Two of these parts carry the hinge bushes of a cabinet's front panel, hidden inside its left edge.

- Datum: the vertical hinge axis.
- Panel: 1.5 mm sheet steel. The inside of its face lies 10.5 mm in front of the axis, the inside of its side flange 8.5 mm to the left. The bend between them has an inside radius of 1.5 mm.
- Bush: nylon, pushed in from below, with a spigot 8 mm in diameter and 6 mm long above a 14 mm flange.
- A fixed post stands 20 mm to the right of the axis. The panel swings 90° and must not touch it.
- Load: the panel with its instruments, an estimated 9 kg, its centre 330 mm from the axis. On eyes 650 mm apart that gives 45 N sideways each.
- Quantity: 800 a year.

The bush has to sit close in a corner of thin sheet that could not hold it alone. A small plate of S235, 18.5 x 22.5 x 6 mm, is laser cut and welded to both the face and the side flange, so it is held along two edges at right angles.

It is 6 mm thick, so the bush's spigot is supported over its full length. The 8 mm hole takes it as a press fit. The thinnest wall beside the hole is 8.5 - 4 = 4.5 mm; even if it took the side load alone, it would bear 45 / (4.5 × 6) = 1.7 MPa.

The upright corners are rounded to 2 mm. One of them sits in the panel's bend, whose inside radius is 1.5 mm, so the plate reaches both walls.

Toward the post the plate ends 10 mm from the axis. As the panel swings, its farthest corner comes to √(10² + 12²) = 15.6 mm at most, and the post stands at 20.

CAD program (CadQuery, mm):

```python
"""Panel eye. About its bush; it is welded into the front panel's left corner."""

import cadquery as cq

CAB_W = 680
PANEL_T = 1.5
FRONT_PIVOT = (-330, 12)
BUSH_D = 8
EYE_T = 6

x0 = PANEL_T - CAB_W / 2 - FRONT_PIVOT[0]
y0 = PANEL_T - FRONT_PIVOT[1]

eye = (
    cq.Workplane("XY", origin=(x0, y0, 0))
    .box(10 - x0, 12 - y0, EYE_T, centered=False)
    .edges("|Z")
    .fillet(2)
    .faces(">Z")
    .workplane(origin=(0, 0, 0))
    .hole(BUSH_D)
)

result = eye
```
